This closes a connector's mouth and backs its gasket. Datum: centre of the mouth rim, z forward, y up; angles anticlockwise from 3 o'clock, seen from the front.

- Hinge: 5 mm pin at y 55, z -34.9, between cheeks 32.7 apart. The stop for opening, at least 100°, is a bracket edge 5.3 to 7 mm from the pin's axis, 15° behind vertical.
- Spring: coil 9.9 mm across and 24.1 long, centred on the pin; one 1.3 mm leg, at x -11.4, pushes the part shut.
- Gasket: 4 mm thick, pressed to 3; bore 60 with a 6 mm notch at 6 o'clock. It must stay on when open.
- Mouth: 71 bore, with the socket's face 2.9 mm behind the rim; outside, at most 81.6 across under the hinge.
- Locking ring: 105 bore; its 2.1 mm flange, open to 92, presses on plane z 6, and two barbs, 102.4 across, snap behind your part's rim at z 3. It turns 45°, and your part stops it when unlocked, at the ends of two windows through the flange, which then stand at 174 to 226° and opposite. Its two catches, 43 mm from the axis outward, then stand at 188 to 225° and opposite, and must pass your part.

Loads: 190 N from the gasket; 50 N at the open rim; 10 N m on the ring. 10,000 a year.

The open stop decides the material. 50 N at the rim, 114 mm from the pin, acts against a stop at most 7 mm from it: 810 N or more. I use PA6-GF30, injection moulded, with slides for the arm and the gasket's groove.

The arm is a channel 32 mm wide, with two 3.5 mm webs and a cross wall that meets the bracket edge at 115°. A deck between the webs takes the spring's leg.

The disc is 104 mm across and 3 mm thick, from z 3 to 6, so the ring's flange lands on it. Its centre is domed, which is stiffer under the gasket's load than a flat plate.

The gasket stretches over a 61 mm seat with a 6 mm key, behind a lip that overhangs it by 2.5 mm. Two notches, slightly wider than the catches, let the ring be pushed on from the front at its unlocked angle. Two pips, 1.8 mm high on the front face, stop the ring's turn.

The part in CadQuery (millimetres):

```python
"""Lid. The origin is on the disc's back, 3 mm in front of the brief's datum; sizes named _AT run from 84.4 mm behind that datum."""

from math import atan2, cos, hypot, radians, sin
import cadquery as cq

WALL, PLAY, EDGE = 3, 0.3, 0.8
LEAST_DRAFT = 0.5
MOUTH_AT = 84.4
BARREL_R = 39
RIB_ROOT = 1
KEY_W = 6
CHEEK = 3.5
ROOF_SLOPE = 15
HINGE_AT = 49.5
HINGE_H = 55
HINGE_D = 5
RING_AT = 65
RING_L = 27.5
RING_R = 57
CATCH_R = 43
CATCH_FROM = 143
CATCH_TO = 180
FLANGE_R = 46
UNLOCK = 45
STOP = 6
GASKET_T = 4
SQUEEZE = 1
GASKET_SEAT_R = 30.5
LIP_R = 33
LIP_T = 1.2
LID_AT, LID_R, DOME_H, LID_OPEN = MOUTH_AT + GASKET_T - SQUEEZE, 52, 17.5, 115
FLANGE_Z = LID_AT - RING_AT + WALL
ARM_W, KNUCKLE_R, ARM_LOW, ARM_DECK, ARM_HIGH, ARM_HEEL = 32, 5, 39.5, 44, 48.5, 12
WIRE = 1.3
COILS = 17
COIL_PITCH = 1.35
BACK_LEG = 30
FRONT_LEG = 20
WRAP = 360 * COILS - BACK_LEG - FRONT_LEG
COIL_L = COIL_PITCH * WRAP / 360
SIDE = cq.Plane(origin=(0, 0, 0), xDir=(0, 0, 1), normal=(-1, 0, 0))  # sketches of (along, up)


def gasket_seat(r):
    """The floor of the lid's groove; its key fits the gasket's notch and keeps the gasket from turning."""
    reach = LIP_R - PLAY
    key = (
        cq.Workplane("XY")
        .center(0, -reach / 2)
        .rect(KEY_W, reach)
        .extrude(-GASKET_T)
        .edges("|Z")
        .fillet(EDGE)
    )
    return (
        cq.Workplane("XY")
        .circle(r)
        .extrude(-GASKET_T)
        .union(key)
        .edges("|Z")
        .filter(lambda e: abs(e.Center().x) < KEY_W and abs(hypot(e.Center().x, e.Center().y) - r) < 0.01)
        .fillet(RIB_ROOT)
    )


def polar(r, angle, center=(0, 0)):
    return center[0] + r * cos(radians(angle)), center[1] + r * sin(radians(angle))


def sector(r0, r1, start, end, z, height):
    """Part of a ring, and its twin half a turn away."""
    middle = (start + end) / 2
    part = (
        cq.Workplane("XY", origin=(0, 0, z))
        .moveTo(*polar(r0, start))
        .lineTo(*polar(r1, start))
        .threePointArc(polar(r1, middle), polar(r1, end))
        .lineTo(*polar(r0, end))
        .threePointArc(polar(r0, middle), polar(r0, start))
        .close()
        .extrude(height)
    )
    return part.union(part.rotate((0, 0, 0), (0, 0, 1), 180))


def dome_middle(top, x, z):
    """The middle of the arc that leaves (0, top) level and ends at (x, z)."""
    drop = top - z
    r = (x**2 + drop**2) / (2 * drop)
    half = atan2(drop, x)
    return r * sin(half), top - r * (1 - cos(half))


def arm_channel():
    """The room between the webs of the lid's arm."""
    low = HINGE_AT - LID_AT - ARM_HEEL
    return (
        cq.Workplane("XY", origin=(0, 0, low))
        .rect(ARM_W - 2 * CHEEK, 4 * HINGE_H)
        .extrude(-low, taper=LEAST_DRAFT)
    )


KNUCKLE = (HINGE_AT - LID_AT, HINGE_H)
TOE, HEEL = (polar(r, 90 + ROOF_SLOPE - LID_OPEN, KNUCKLE) for r in (KNUCKLE_R + PLAY, ARM_HEEL))  # ends of the lid's stop face

inside, lip = GASKET_SEAT_R - 2.5, -GASKET_T - LIP_T

# Hinge arm: a cross wall that meets the bracket's roof, a window and deck for the spring's leg, and two webs
wall = (
    cq.Workplane(SIDE)
    .polyline([
        TOE, (TOE[0], HINGE_H - WALL), (HEEL[0] - 2, ARM_HIGH + 1), (HEEL[0] - 2, ARM_DECK - 2.5), (1, ARM_DECK - WALL),
        (1, ARM_DECK), (HEEL[0] + 2.1, ARM_DECK), (HEEL[0] + 2, ARM_HIGH), HEEL,
    ])
    .close()
    .extrude(ARM_W / 2 - 1, both=True)
)
window = (
    cq.Workplane(SIDE)
    .workplane(offset=COIL_L / 2)
    .polyline([
        (TOE[0], ARM_DECK - 0.2), (HEEL[0] + 2.1, ARM_DECK), (HEEL[0] + 2.1, ARM_HIGH - 1), (TOE[0], HINGE_H - WALL - 0.5),
    ])
    .close()
    .extrude(WIRE + 2 * PLAY, both=True)
)
knuckle = cq.Workplane(SIDE).moveTo(*KNUCKLE).circle(KNUCKLE_R).extrude(ARM_W / 2, both=True)
pin_hole = cq.Workplane(SIDE).moveTo(*KNUCKLE).circle((HINGE_D + PLAY) / 2).extrude(ARM_W, both=True)
webs = (
    cq.Workplane(SIDE)
    .polyline([
        KNUCKLE, polar(KNUCKLE_R, 225, KNUCKLE), (HEEL[0] - 4, ARM_LOW + PLAY), (1, ARM_LOW), (1, ARM_HIGH),
        (HEEL[0] + 2, ARM_HIGH), HEEL,
    ])
    .close()
    .extrude(ARM_W / 2, both=True)
    .union(knuckle)
    .cut(pin_hole)
    .cut(arm_channel())
)
arm = wall.cut(window).union(webs)

# Disc, dome, and the groove whose lip holds the gasket
disc = (
    cq.Workplane("XZ")
    .polyline([
        (inside - 0.1, 2), (inside, lip), (LIP_R - EDGE, lip), (LIP_R, lip + EDGE), (LIP_R, -GASKET_T),
        (inside + 1, -GASKET_T), (inside + 1, 0), (BARREL_R, 0),
        (LID_R, PLAY), (LID_R, WALL - 1), (LID_R - 0.6, WALL), (inside + WALL, WALL),
    ])
    .threePointArc(dome_middle(DOME_H, inside + WALL, WALL), (0, DOME_H))
    .lineTo(0, DOME_H - WALL)
    .threePointArc(dome_middle(DOME_H - WALL, inside - 0.1, 2), (inside - 0.1, 2))
    .close()
    .revolve(360, (0, 0, 0), (0, 1, 0))
)
seat = gasket_seat(GASKET_SEAT_R).cut(cq.Workplane("XY").circle(inside + 0.5).extrude(-GASKET_T))
lid = arm.union(disc).union(seat)

# Notches that pass the ring's catches, and pips that stop its turn
lid = lid.cut(sector(CATCH_R - PLAY, RING_R, CATCH_FROM + UNLOCK - 1, CATCH_TO + UNLOCK + 1, 0, WALL))
lid = lid.union(sector(FLANGE_R + 1, LID_R - 1, CATCH_TO - STOP, CATCH_TO - 1, WALL, RING_L - FLANGE_Z - PLAY))

result = lid
```
